Two legs of a drone each carry a 2.4 GHz radio aerial, a sealed rod 8 mm across, 70 mm long and 5 g in mass. The clip holds it parallel to the leg, an aluminium tube 18 mm across whose rubber end plug is no wider. Metal close by would spoil reception, so the two axes should stand about a quarter wavelength apart, which is 31 mm. The clip goes on from the leg's lower end and shares the leg's sun, rain, spray and vibration. Only 800 are needed in a year.

The clip must not conduct, and it stays outdoors, so it is ASA, which stands sunlight well.

Its shape is flat: two rings joined by a web. It can therefore be routed from 4 mm sheet, and 800 a year do not have to pay for a mould. It must not be laser cut: ASA melts at the edges and gives off hydrogen cyanide. The router's cutter rounds the four inner corners where the web meets the rings, which does no harm, as nothing has to fit there.

The ring centres are 30 mm apart, within a millimetre of the quarter wavelength. The holes are 18.2 and 8.2 mm, which leaves 0.1 mm all round for adhesive. Closed rings are possible because the clip slides over the leg's end, and they cannot spring open in vibration as a snap-on hook could.

Both rings have walls of 2.9 mm, and the web is 8 mm wide. For a 5 g aerial that is ample, and the width keeps the clip from twisting. Sheet 4 mm thick gives each bond a short sleeve to hold on.

CAD program (build123d, mm):

```python
"""Aerial clip."""

from build123d import *

BOND_GAP = 0.1
LEG_D = 18
AERIAL_D = 8
AERIAL_OFF = 30
AERIAL_CLIP_T = 4
CUT = Mode.SUBTRACT


def outline(points, plane=Plane.XY, corner=0.0):
    """A closed sketch. A third number makes an arc of that radius up to its point, clockwise if positive."""
    with BuildSketch(plane) as sketch:
        with BuildLine():
            for a, b in zip(points, [*points[1:], points[0]]):
                RadiusArc(a[:2], b[:2], b[2]) if len(b) > 2 else Line(a[:2], b)
        make_face()
        if corner:
            fillet(sketch.vertices(), corner)
    return sketch.sketch


def oblong(x0, x1, y0, y1):
    (x0, x1), (y0, y1) = sorted((x0, x1)), sorted((y0, y1))
    return [(x0, y0), (x1, y0), (x1, y1), (x0, y1)]


with BuildPart() as clip:
    with BuildSketch():
        add(outline(oblong(-4, 4, 0, AERIAL_OFF)))
        for y, d in ((0, LEG_D), (AERIAL_OFF, AERIAL_D)):
            with Locations((0, y)):
                Circle(d / 2 + 3)
                Circle(d / 2 + BOND_GAP, mode=CUT)
    extrude(amount=AERIAL_CLIP_T)

result = clip.part
```
